- Joins three things at the nose of a robot: the deck, a cross rail above it and a scanner bracket in front.
- Datum: top of the deck, at the middle of the block's front face.
- Rail: 30 mm square tube, its underside at height 30, its middle 25 mm behind the datum. Two M6 screws come down through it at 35 mm to each side, into threads in the deck.
- Scanner bracket: lies on the front face, with M4 countersunk screws at height 15, 20 mm to each side, reaching 12 mm in.
- The scanner and camera mast weigh 2 kg, centred 80 mm ahead; allow 3 g over bumps.
- The deck narrows to 100 mm at its front edge, and a cover begins 37 mm behind the front face.
- Number a year: one.

The job is a solid spacer with holes in two directions, so I saw it from 6061 bar: 100 mm wide, 35 mm deep, 30 mm high. The height is the rail's. The width is that of the deck's front edge, which gives the rail a broad foot, and the depth stops 2 mm short of the cover.

The two M6 holes are plain, 6.6 mm. Rail, block and deck are thus clamped by the same two long screws, and the block needs none of its own.

Over a bump the scanner head pulls forward with 2 x 9.81 x 3 x 0.08 = 4.7 N m. It tips about the block's lower edge, 15 mm below the M4 screws, so each screw holds about 157 N. Threads 13 mm deep in aluminium carry that easily. They lie 15 mm further in than the M6 holes, so the drillings do not meet.

CAD program (build123d, mm):

```python
"""Head block. x runs forward, z up from the top of the deck; the origin lies 473 mm behind the brief's datum."""

from functools import cache
from build123d import *

UP = (0, 0, 1)
FORE = (1, 0, 0)
SIDES = (1, -1)
PITCH = {3: 0.5, 4: 0.7, 5: 0.8, 6: 1.0, 8: 1.25, 10: 1.5}
CLEAR = {3: 3.4, 4: 4.5, 5: 5.5, 6: 6.6, 8: 8.4}
NOSE_X = 473
DECK_Z = 320
DECK_T = 10
BLOCK_X, BLOCK_HALF, BLOCK_SCREWS = 438, 50, [(s * 20, 345) for s in SIDES]
RAIL = 30
RAIL_X = 448
RAIL_Z = 375
RAIL_BOLT_Y = 35
DECK_TOP = DECK_Z + DECK_T
BLOCK_H = RAIL_Z - RAIL / 2 - DECK_TOP
CUT = Mode.SUBTRACT
HANGING = (Align.CENTER, Align.CENTER, Align.MAX)


def facing(point, out):
    return Plane(point, z_dir=out).location


def block(x, y, z, r=0, about=Axis.Z, mode=Mode.ADD):
    """A block between the bounds x, y and z, its edges along one axis rounded."""
    with BuildPart() as b:
        with Locations((x[0], y[0], z[0])):
            Box(x[1] - x[0], y[1] - y[0], z[1] - z[0], align=Align.MIN)
        if r:
            fillet(b.edges().filter_by(about), r)
    add(b.part, mode=mode)


def holes(points, out, d, depth, sink=0):
    """Holes into a face that looks toward out, countersunk to sink."""
    with Locations(*[facing(p, out) for p in points]):
        Cylinder(d / 2, depth, align=HANGING, mode=CUT)
        if sink:
            Cone(d / 2 - 0.1, sink / 2, (sink - d) / 2 + 0.1, align=HANGING, mode=CUT)


def drilled(points, out, d, depth):
    """Blind holes that end in the drill's point."""
    holes(points, out, d, depth)
    with Locations(*[facing(Vector(p) - Vector(out) * depth, out) for p in points]):
        Cone(0, d / 2, 0.3 * d, align=HANGING, mode=CUT)


def tapped(points, out, size, depth):
    """Blind threads, drilled three pitches deeper."""
    drilled(points, out, size - PITCH[size], depth + 3 * PITCH[size])
    holes(points, out, size, depth)


@cache
def make_head_block():
    with BuildPart() as p:
        block((BLOCK_X, NOSE_X), (-BLOCK_HALF, BLOCK_HALF), (0, BLOCK_H))
        holes([(RAIL_X, s * RAIL_BOLT_Y, BLOCK_H) for s in SIDES], UP, CLEAR[6], BLOCK_H)
        tapped([(NOSE_X, y, z - DECK_TOP) for y, z in BLOCK_SCREWS], FORE, 4, 13)
    return p.part


result = make_head_block()
```
